- Joins the hip block of a worn frame to its leg, so that the leg can spread sideways and swing fore and aft.
- Datum: the spread axis, which runs fore and aft.
- Spread: an 8 mm pivot with two pressed bushes, 10 mm outside and 8 mm long. The block's slot is 18.2 mm wide fore and aft, and its flat roof is 11 mm above the axis.
- The link must stop after 15 degrees outward, and after 7 inward. A fixed 14 mm tube lies 19 mm inboard at the same height.
- Swing: a 6 mm pin, 35 mm lower and across the body. It carries the leg's tongue, 10 mm thick, whose corners need a flat stop 9 mm above the pin.
- A spring's M3 screw crosses fore and aft, 14 mm above the pin.
- Load: 121 N upward from the leg.
- Ten a year.

121 N is little: on two bushes of 8 x 8 mm it makes 1 MPa. Geometry decides the part, so 6061 will do, milled in four set-ups.

The body is 18 mm square, which leaves 0.2 mm in the block's slot. Below, it forks round the tongue with a 10.2 mm gap and arms of 3.9 mm, whose two holes are reamed in line. The gap's roof lies 9 mm above the pin and is the stop for the leg both ways. The lower end is rounded about the pin.

The spread stops need no extra pieces:

- The outer top corner stands 9 mm above the spread axis. After 15 degrees it meets the block's roof.
- A toe reaches inboard beneath the tube, with its face sloped to touch it squarely after 7 degrees.

The spread bore is 10 mm, for the bushes.

The model, in CadQuery:

```python
"""Hip link. Its toe stops inward swing on the hip tube, its outer corner stops outward swing on the block's roof."""

import cadquery as cq
from math import cos, radians, sin

LEG_X = 207
SPREAD_Z = 842  # hip spread axis, level with the hip bar
HIP_Z = 807
SPREAD_IN, SPREAD_OUT = 7, 15
M3_CLOSE = 3.2
LEAD = 0.4  # lead-in of bores and spigots
BAR_D = 14
BAR_X = 188
BLOCK_IN = 30
BLOCK_ROOF = 11
FITTING = 18
FORK_GAP = 10.2
SPREAD_D = 8
HIP_D = 6
EYE_ABOVE = 14


def polar(r, angle, about=(0, 0)):
    return about[0] + r * cos(radians(angle)), about[1] + r * sin(radians(angle))


BAR_TO_LEG = LEG_X - BAR_X
HIP_DROP = SPREAD_Z - HIP_Z


def stop_height(reach, half, angle):
    """How high a square corner stands, so that it meets a roof after turning by the angle."""
    return (reach - half * sin(radians(angle))) / cos(radians(angle))


half = FITTING / 2
top = stop_height(BLOCK_ROOF, half, SPREAD_OUT)
touch = polar(BAR_D / 2, -60, polar(-BAR_TO_LEG, SPREAD_IN))
tip, root = polar(-2, 30, touch), polar((-half - touch[0]) / cos(radians(30)), 30, touch)
end = -HIP_DROP - half

# front profile with its toe
fork = (
    cq.Workplane("XZ")
    .polyline([(half, end), (half, top), (-half, top), root, tip, (tip[0], tip[1] - 3), (-half, -18), (-half, end)])
    .close()
    .extrude(half, both=True)
)
fork = fork.edges(cq.selectors.NearestToPointSelector((-half, 0, top))).fillet(8)
fork = fork.edges(
    cq.selectors.NearestToPointSelector((root[0], 0, root[1]))
    + cq.selectors.NearestToPointSelector((-half, 0, -18))
).fillet(5.2)

# side profile, round about the hip axis
side = (
    cq.Workplane("YZ", origin=(-BLOCK_IN, 0, 0))
    .moveTo(half, -HIP_DROP)
    .lineTo(half, BLOCK_ROOF)
    .lineTo(-half, BLOCK_ROOF)
    .lineTo(-half, -HIP_DROP)
    .threePointArc((0, end), (half, -HIP_DROP))
    .close()
    .extrude(BLOCK_IN + half)
)
fork = fork.intersect(side)

# spread and hip bores, with lead-ins at both ends
fork = fork.cut(cq.Workplane("XZ").circle(SPREAD_D / 2 + 1).extrude(half, both=True))
fork = fork.cut(cq.Workplane("YZ", origin=(0, 0, -HIP_DROP)).circle(HIP_D / 2).extrude(half, both=True))
fork = fork.edges("%CIRCLE").filter(lambda e: e.IsClosed()).chamfer(LEAD)

# fork gap and eye
fork = fork.cut(cq.Workplane(origin=(0, 0, -HIP_DROP)).box(FORK_GAP, FITTING, FITTING))
fork = fork.cut(cq.Workplane("XZ", origin=(0, 0, EYE_ABOVE - HIP_DROP)).circle(M3_CLOSE / 2).extrude(half, both=True))

result = fork
```
